This part closes a quadcopter's front arm from below and holds that corner off the ground. Datum: hinge axis x = 0, arm's lower edge z = 0; rotor axis at x = 116.

- Arm: inside width 10.8 from x = 7.3 to 14, widening to 12.6 at x = 32. Pod: inside radius 14.6.
- Screws, 1.4 mm, into faces at z = 2.3: x = 30 and 92; also radius 10.3 round the rotor at 60, -60 and -120 deg.
- Motor: 8.5 diameter at x = 106.55, tail at z = -3; it needs cooling air and must take no landing load.
- Pod and arm ledges for landing loads: 13.0 to 15.5 beyond the rotor, z = 3.9; also radius 13.2 to 15.5 at 60, -60 and -120 deg, z = 1.0; in the arm at x = 98.5, y = 5.3 to 7.2 and -5.3 to -7.2, z = 1.0.
- Leads, each of two cores side by side: 0.8 mm cores at y = -4, 0.5 mm at y = 4, z = 3.4.
- Lamp lens: 3.9 barrel at (115.6, 8.2).
- Ground: z = -47. When folded, a block reaches 6.5 past the rotor axis, from z = -10 down.

The 264 g craft may drop 0.5 m on to four feet. Make 200,000 a year.

Cover and leg are one ABS moulding, so a landing crosses no joint between them.

The leg stands outboard, starting 6.8 mm beyond the rotor axis, which lets it swing in behind the block. It is flat, hollow and tapered, with 1.0 mm walls and a foot of 4.8 x 9.9 mm. Its top runs on into the pod as a stub that ends at z = 3.9, against the ledge. The landing load goes into the pod's wall there and through the ledges that bear on the floor at z = 1.0. Whether the leg survives its quarter of the drop, about 0.3 J, has to be tested.

A sump under the motor has its floor at z = -3.8, 0.8 mm clear of the tail. The strip is 1.0 mm thick and lies 0.15 mm inside the arm's walls. Four rows of three slots, and three more in the pod's floor, pass the cooling air. A cross rib at x = 69.5 has notches that grip the leads. Raised wells sink the screw heads and meet the faces at z = 2.3.

The model, in FreeCAD:

```python
"""Front arm cover."""

import math
import FreeCAD as App
import Part
from FreeCAD import Vector

WALL, SKIN, THIN, GAP = 1.0, 1.1, 0.9, 0.15  # walls of small mouldings, of the housings, of arms and ribs, and the gap round an inset cover
DRAFT = 1.0
RIB_DRAFT = 0.7
GUIDE_DRAFT = 0.5
VESTIGE = 0.5
SMALL_CLEAR = 1.6
SMALL_BOSS = 3.0
SMALL_WELL = 3.2
WELL_DEPTH = 1.3
FRONT_PIVOT = (27.3, -37, 47.0)
FRONT_LENGTH = 116
ARM_HALF = 7.2
COVER_SCREWS, COVER_SLOTS, COVER_SLOT = (30, 92), [(17.5, 2), (44, 2.6), (61, 2.6), (78.4, 2.6)], 15  # from the pivot; each slot's place and width, and their length
LEAD_Y, LEAD_Z, LEAD_CLIP, MOTOR_CORE, LAMP_CORE = 4, 3.4, 69.5, 0.8, 0.5  # where the leads lie in an arm, and their cores
ROOT_WALL = 1.8
ROOT_TAPER = (14, 32)
RING_BORE = 11
POD_R = 15.5
CAP_DEPTH = 4.8
FLOOR_VENTS, FLOOR_VENT = (-1.6, 1.4, 4.4), (9, 2)
LEG_TOP, LEG_FOOT = (6.8, 13.8, 10, 4.6), (8.4, 13.2, 5.6, 3.8)  # from x to x, and the half width at each before the corners are rounded
POD_SCREW_R = 10.3
POD_SCREW_ANGLES = (60, -60, -120)
MODULE = 0.3
GEAR_TEETH = 54
PINION_TEETH = 9
CENTRES = MODULE * (GEAR_TEETH + PINION_TEETH) / 2
MOTOR_D = 8.5
FLANGE_Z = 4.0
LAMP_AT = (-0.4, 8.2)


def outline(points, z=0.0, grow=0.0):
    """A closed outline through corners (x, y) or (x, y, radius), anticlockwise, moved outward by grow."""
    corners, edges, ends = [Vector(p[0], p[1], z) for p in points], [], []
    for k, p in enumerate(points):
        a = (corners[k] - corners[k - 1]).normalize()
        b = (corners[(k + 1) % len(points)] - corners[k]).normalize()
        turn = math.atan2(a.cross(b).z, a.dot(b))
        out = (Vector(a.y, -a.x, 0) + Vector(b.y, -b.x, 0)).normalize()
        tip, side = corners[k] + out * (grow / math.cos(turn / 2)), math.copysign(1, turn)
        r = max(p[2] + side * grow, 0.1) if len(p) > 2 and p[2] else 0
        leg = r * abs(math.tan(turn / 2))
        ends.append((tip - a * leg, tip - out * (side * r * (1 / math.cos(turn / 2) - 1)), tip + b * leg, r))
    for k, (start, middle, end, r) in enumerate(ends):
        if r:
            edges.append(Part.Arc(start, middle, end).toShape())
        edges.append(Part.LineSegment(end, ends[(k + 1) % len(ends)][0]).toShape())
    return Part.Wire(edges)


def rect(x0, x1, y0, y1, r=0):
    return [(x0, y0, r), (x1, y0, r), (x1, y1, r), (x0, y1, r)]


def slab(points, z0, z1, draft=DRAFT, grow=0.0):
    """An outline raised from z0 to z1; it narrows toward z1 by the draft."""
    if not draft:
        return Part.Face(outline(points, z0, grow)).extrude(Vector(0, 0, z1 - z0))
    less = abs(z1 - z0) * math.tan(math.radians(draft))
    return Part.makeLoft([outline(points, z0, grow), outline(points, z1, grow - less)], True, True)


def peg(d, z0, z1, at=(0, 0), draft=RIB_DRAFT):
    """A round boss or hole of diameter d at z0; it narrows toward z1 by the draft."""
    base, way = Vector(at[0], at[1], z0), Vector(0, 0, math.copysign(1, z1 - z0))
    h = abs(z1 - z0)
    if not draft:
        return Part.makeCylinder(d / 2, h, base, way)
    return Part.makeCone(d / 2, d / 2 - h * math.tan(math.radians(draft)), h, base, way)


def polar(r, angle):
    return r * math.cos(math.radians(angle)), r * math.sin(math.radians(angle))


def screw_well(at, z0, seat, well=SMALL_WELL):
    """The hole of a sunk screw: the head's well from z0 to its seat, and the clearance hole beyond."""
    return [peg(well, seat, z0, at, -RIB_DRAFT), peg(SMALL_CLEAR, seat - 0.1, seat + 1.5, at, 0)]


def slot(at, length, width, z0, z1, along_x=True):
    a, b = (length / 2, width / 2) if along_x else (width / 2, length / 2)
    return slab(rect(at[0] - a, at[0] + a, at[1] - b, at[1] + b, width * 0.45), z0, z1, 0)


POD_SCREWS = [polar(POD_SCREW_R, angle) for angle in POD_SCREW_ANGLES]
WELL_TOP, LEG_STUB = WELL_DEPTH + WALL, FLANGE_Z - 0.1
COVER_HALF, COVER_START, FLOOR_R = ARM_HALF - THIN - GAP, RING_BORE / 2 + ROOT_WALL + GAP, POD_R - THIN - GAP - 0.03


def cover_strip(end):
    """The strip that closes an arm from below, with the wells of its screws."""
    narrow = ARM_HALF - ROOT_WALL - GAP
    edge = [(end, COVER_HALF, 0.6), (ROOT_TAPER[1] - 1, COVER_HALF), (ROOT_TAPER[0], narrow), (COVER_START, narrow, 0.6)]
    strip = slab(edge + [(p[0], -p[1], *p[2:]) for p in edge[::-1]], 0, WALL, 0)
    wells = [peg(SMALL_WELL + 2, WELL_TOP, WALL / 2, (x, 0), -DRAFT) for x in COVER_SCREWS]
    slots = [slot((x, k * (wide + SKIN)), COVER_SLOT, wide, -12, 3) for x, wide in COVER_SLOTS for k in (-1, 0, 1)]  # let out the motor's air
    clip = slab(rect(LEAD_CLIP - 0.6, LEAD_CLIP + 0.6, 0.1 - COVER_HALF, COVER_HALF - 0.1), WALL / 2, LEAD_Z + 1)  # grips both leads
    slots += [slab(rect(LEAD_CLIP - 1, LEAD_CLIP + 1, y - d, y + d), LEAD_Z - d / 2, 6, 0)
              for y, d in ((-LEAD_Y, MOTOR_CORE), (LEAD_Y, LAMP_CORE))]
    return [strip, clip, *wells], slots + [h for x in COVER_SCREWS for h in screw_well((x, 0), -1, WELL_DEPTH)]


def leg_plan(x0, x1, inner, outer):
    return [(x0, -inner, 1.5), (x1, -outer, 2.2), (x1, outer, 2.2), (x0, inner, 1.5)]


def leg(wall):
    """The leg, and its stub that runs on into the pod, where the wall and a ledge brace it; with wall, the room inside."""
    top, taper = leg_plan(*LEG_TOP), -GUIDE_DRAFT if wall else GUIDE_DRAFT
    shank = Part.makeLoft([outline(top, 0.5, -wall), outline(leg_plan(*LEG_FOOT), wall - FRONT_PIVOT[2], -wall)], True, True)
    return shank.fuse(slab(top, 0.5, LEG_STUB + wall, taper, -wall))


def motor_sump(wall):
    # the hollow for a motor's tail and its leads
    r = MOTOR_D / 2 + 0.3 + WALL
    return slab(rect(-CENTRES - r - 2, -CENTRES + r, -r, r, r - 0.2), wall - CAP_DEPTH, 0.5 + 3 * wall, -DRAFT, -wall)


pod = Vector(FRONT_LENGTH, 0, 0)
solids, holes = cover_strip(FRONT_LENGTH)
solids += [s.translated(pod) for s in (peg(2 * FLOOR_R, 0, WALL, draft=0), leg(0), motor_sump(0))]
solids += [peg(SMALL_WELL + 2, 0.5, WELL_TOP, at).translated(pod) for at in POD_SCREWS]
cover = solids[0].multiFuse(solids[1:]).removeSplitter()

holes += [h.translated(pod) for at in POD_SCREWS for h in screw_well(at, -1, WELL_DEPTH, well=SMALL_BOSS)]
holes += [slot((FRONT_LENGTH + x, 0), *FLOOR_VENT, -1, 2, False) for x in FLOOR_VENTS]
holes += [slab(rect(FLOOR_R - VESTIGE, POD_R, -6, 6), -1, 2, 0).translated(pod)]  # a flat that sinks the gate
holes += [s.translated(pod) for s in (leg(WALL), motor_sump(WALL), peg(4, -1, 2, LAMP_AT, 0))]

result = cover.cut(holes).removeSplitter()
Part.show(result)
```
